Eight spring contacts in an RJ45 jack need an insulating body that holds them while a plug pushes each back with up to 2 N. From the centre of the jack's front face, z to the rear, they sit 1.02 mm apart, 0.35 thick, with shanks 1.4 wide in two rows at x -2.2 and -0.2 that enter a board at z 15.1; their tips are 0.47 wide, end at z 3.1 near x -3.5 and move toward -x. The body drops from the rear into a metal room from x -7.05 to 6.2, 12.1 wide, and stands on a shoulder at z 8.6 and on two lugs at z 9.6, with a bay 9.9 wide ahead of the shoulder at -x that ends at z 1.6. It also has to trap a bowed earth strip in a groove at each side, 2.1 wide at x -0.2 with its floor at y ±6.3 in front, leaning out to ±6.42 at z 12.5, where the strips end. The strips are 0.2 thick, and their inner faces lie at y ±5.92 at z 9.6 until pressed. Pins of the wire contacts stand out of the board's front to z 14.3, at x -6 and 4.6, and the body must clear them. Yearly need: 1,000,000.

The body insulates live springs inside a metal shell, so it is moulded in PA6 V0. A back plate 1.2 mm thick, under the board, has slots 1.32 mm wide for the 1.4 mm shanks, so stitched contacts stay put for soldering.

In front, a comb guides the tips. Its slots are 0.57 mm wide at the tightest, which leaves 0.45 mm walls between contacts there; the slots widen toward the front, where the walls thin to 0.37 mm. Two open rooms behind it let the springs bend.

Each side has a rib that presses the earth strip's rear leg by 0.08 mm, which keeps both its ends on the groove's floor. A key above the rib, 0.2 mm behind the strip, shuts it in.

Everything opens to the front or the rear, so two mould halves are enough. They meet on a 3 degree slope between comb and back plate, where square faces would rub.

CAD program (FreeCAD, mm):

```python
"""Contact carrier."""

from math import radians, tan

import FreeCAD as App
import Part
from FreeCAD import Vector

DRAFT, LEAST_DRAFT, CAST_R = 0.6, 0.5, 0.3
SHUT_OFF = 3  # lean of an edge at which the halves of a mould pass each other
PLAY, FIT, CLICK = 0.05, 0.1, 0.2  # play a side at a seat and at a sliding fit; overtravel of a catch
REAR_AT = -0.7
STOP_Z = 8.6
APRON_Z = 1.6  # the port's floor, which leads the plug up to the comb
STOP_X1 = 4.3
STOP_TOP = 9.6
ROOM_X0 = -7.05
ROOM_Y = 6.05
BED_Y = 4.85
GROOVE_AT, GROOVE_X, GROOVE_Y = -0.2, 1.05, 6.3  # grooves for the shield springs
CLEAR_Z = 13.7
BOARD_Z = 15.1
PITCH = 1.02  # RJ45
CONTACT_YS = [(3.5 - k) * PITCH for k in range(8)]  # contacts 1 to 8
SHANK_W = 1.4
CONTACT_T = 0.35
SHORT_X = -2.2
LONG_X = -0.2
CONTACT_PADS = [((LONG_X if k % 2 else SHORT_X) - REAR_AT, y) for k, y in enumerate(CONTACT_YS)]
CARRIER_X0, CARRIER_X1, CARRIER_Y, CHEEK_Y, BACK_Z, STITCH = -5.1, 3.7, 5.75, 4.5, 13.9, 0.08
BED_X, COMB_X, COMB_Y, COMB_Z, COMB_SLOT = -6.1, -3.3, 4.2, 5.6, 0.57
BACK_X = -2.95  # the carrier's two rooms meet on a slope, from the back plate's edge down to the comb
SLOPE_X = BACK_X - (BACK_Z - COMB_Z) * tan(radians(SHUT_OFF))
SHIELD_Z1 = 12.5
KEEPER_Y = 6.03


def prism(points, way):
    """The outline through these points, drawn out both ways by this vector."""
    outline = Part.Face(Part.makePolygon(points + points[:1]))
    return outline.translated(way * -1).extrude(way * 2)


def block(x0, x1, y0, y1, z0, z1, draft=0, r=0):
    """A block with these sizes at z0, narrowing toward z1 by the draft (widening, if that is negative); r rounds its corners."""
    dx, dy, dz = abs(x1 - x0), abs(y1 - y0), abs(z1 - z0)
    lean = dz * tan(radians(draft))
    middle = Vector((x0 + x1) / 2, (y0 + y1) / 2, 0)

    def side(across, width, way):
        """The block's outline in an upright plane, drawn out both ways."""
        foot, head = width / 2, width / 2 - lean
        corners = [(-foot, z0), (foot, z0), (head, z1), (-head, z1)]
        return prism([middle + across * s + Vector(0, 0, z) for s, z in corners], way)

    body = side(Vector(1, 0, 0), dx, Vector(0, dy, 0)).common(side(Vector(0, 1, 0), dy, Vector(dx, 0, 0)))
    if r:
        body = body.makeFillet(r, [e for e in body.Edges if e.BoundBox.ZLength > dz / 2])
    return body


back = ROOM_X0 + PLAY

# Frame that stands on the housing's shoulder and lugs and bears the board, with keys and ribs that shut the shield springs in
carrier = (
    block(back, CARRIER_X1, -CARRIER_Y, CARRIER_Y, STOP_TOP, BOARD_Z, DRAFT, r=CAST_R)
    .fuse(block(back, COMB_X, -CARRIER_Y, CARRIER_Y, STOP_TOP, STOP_Z, DRAFT, r=CAST_R))
    .fuse(block(GROOVE_AT - GROOVE_X, GROOVE_AT + GROOVE_X, -GROOVE_Y, GROOVE_Y, SHIELD_Z1 + CLICK, CLEAR_Z))
    .fuse(block(GROOVE_AT - GROOVE_X, GROOVE_AT + GROOVE_X, -KEEPER_Y, KEEPER_Y, SHIELD_Z1 + CLICK, STOP_TOP, DRAFT))
    .cut(block(ROOM_X0, CARRIER_X0, -ROOM_Y, ROOM_Y, CLEAR_Z, BOARD_Z))
)

# Bed, and the two rooms in which the contacts bend
slope = prism(
    [Vector(SLOPE_X, 0, COMB_Z), Vector(BACK_X, 0, BACK_Z), Vector(SLOPE_X, 0, BACK_Z)],
    Vector(0, CHEEK_Y, 0),
)
carrier = (
    carrier.fuse(block(back + PLAY, COMB_X - PLAY, -BED_Y, BED_Y, STOP_Z, APRON_Z + CLICK, LEAST_DRAFT, r=CAST_R))
    .fuse(slope)
    .cut(block(BED_X, BACK_X, -COMB_Y, COMB_Y, COMB_Z, BOARD_Z, -DRAFT))
    .cut(block(BACK_X, STOP_X1, -CHEEK_Y, CHEEK_Y, BACK_Z, STOP_TOP, -SHUT_OFF))
)

# Comb for the tips, and tight slots into which the shanks are stitched
for y in CONTACT_YS:
    carrier = carrier.cut(
        block(BED_X + FIT, COMB_X, y - COMB_SLOT / 2, y + COMB_SLOT / 2, COMB_Z, APRON_Z, -DRAFT)
    )
shank_w = SHANK_W - STITCH
shanks = [
    Part.makeBox(
        CONTACT_T,
        shank_w,
        2 * (BOARD_Z - BACK_Z),
        Vector(REAR_AT + x - CONTACT_T / 2, y - shank_w / 2, BACK_Z),
    )
    for x, y in CONTACT_PADS
]

result = carrier.cut(shanks).removeSplitter()
Part.show(result)
```
